- Holds an index plunger on the turning hub of a hose boom, so that the boom can be locked.
- Datum: the hub's axis, and the lid's top.
- The hub offers an upright flat 29 mm from the axis, with M6 threads 19.5 mm each side of the middle at z = 34. A shoulder overhangs the flat at z = 41.5.
- The plunger has an M16 x 1.5 thread, 26 mm long. Its axis stands 70 mm from the hub's, and its hexagon must seat at z = 41.5.
- Locked, the pin takes 570 N sideways, at about z = 11.
- Screws and a hose fitting lie on the lid; whatever turns must stay above z = 15.5.
- Outdoors and wet. 200 a year.

The plunger's seat and the hub's shoulder are at the same height, so one flat plate can serve both: its top bears under the shoulder and carries the hexagon. I cut it from 20 mm 6061 by laser. Twenty millimetres gives the M16 thread over 13 turns and keeps the underside at z = 21.5, clear of the lid's fittings.

Seen from above it is a T. The foot is 52 mm wide and 10 mm thick, with two 6.6 mm holes drilled through it. The pin's force turns it on the flat with 570 x 41 = 23.4 N m, or 600 N on a screw at 39 mm pitch.

The neck narrows to 20 mm just behind the foot, which leaves room for the screw heads. There it bends with 570 x 31 = 17.7 N m, and 17,700 / 1,333 gives 13 MPa. The force acts 20.5 mm below the plate's mid-height, so it also twists the neck with 570 x 20.5 = 11.7 N m, and 11,700 / (0.208 x 20³) gives 7 MPa of shear. Together that is √(13² + 3 x 7²) = 18 MPa, where 6061-T6 yields at 240. Round the thread the plate widens to a boss of 14 mm radius.

The model, in CadQuery:

```python
"""Parking bracket. The origin is on the hub's axis, level with the plate's underside, 21.5 mm above the lid's top."""

import cadquery as cq

HUB_Z0 = 15.5
PARK_R = 70
PARK_THREAD, PARK_THREAD_L, PARK_T, PARK_BOSS = 16, 26, 20, 14  # its bracket turns with the hub
PARK_FLAT, PARK_FOOT, PARK_WAIST, PARK_PITCH, PARK_SCREW_Z = 29, (10, 52), 20, 39, 34  # the bracket's seat on the hub

PARK_TOP = HUB_Z0 + PARK_THREAD_L  # drawn back, the pin ends level with the hub's underside, over hose and screws
PARK_SCREWS = [(s * PARK_PITCH / 2, PARK_SCREW_Z) for s in (-1, 1)]  # across, and height

face, ear = PARK_FLAT + PARK_FOOT[0], PARK_FOOT[1] / 2
half = [(PARK_FLAT, ear, 1), (face, ear, 2), (face, PARK_WAIST / 2, 4), (PARK_R - PARK_BOSS, PARK_BOSS, 20)]

bracket = (
    cq.Workplane("XY")
    .moveTo(PARK_R, -PARK_BOSS)
    .threePointArc((PARK_R + PARK_BOSS, 0), (PARK_R, PARK_BOSS))
    .polyline([(x, y) for x, y, r in half[::-1]] + [(x, -y) for x, y, r in half], includeCurrent=True)
    .close()
    .extrude(PARK_T)
)
for x, y, r in half:
    for side in (1, -1):
        corner = cq.selectors.NearestToPointSelector((x, side * y, PARK_T / 2))
        bracket = bracket.edges(corner).fillet(r)

thread = cq.Workplane("XY").center(PARK_R, 0).circle(PARK_THREAD / 2).extrude(PARK_T)
screws = (
    cq.Workplane("YZ", origin=(face, 0, 0))
    .pushPoints([(y, z - PARK_TOP + PARK_T) for y, z in PARK_SCREWS])
    .circle(6.6 / 2)
    .extrude(-(PARK_FOOT[0] + 1))
)

result = bracket.cut(thread).cut(screws)
```
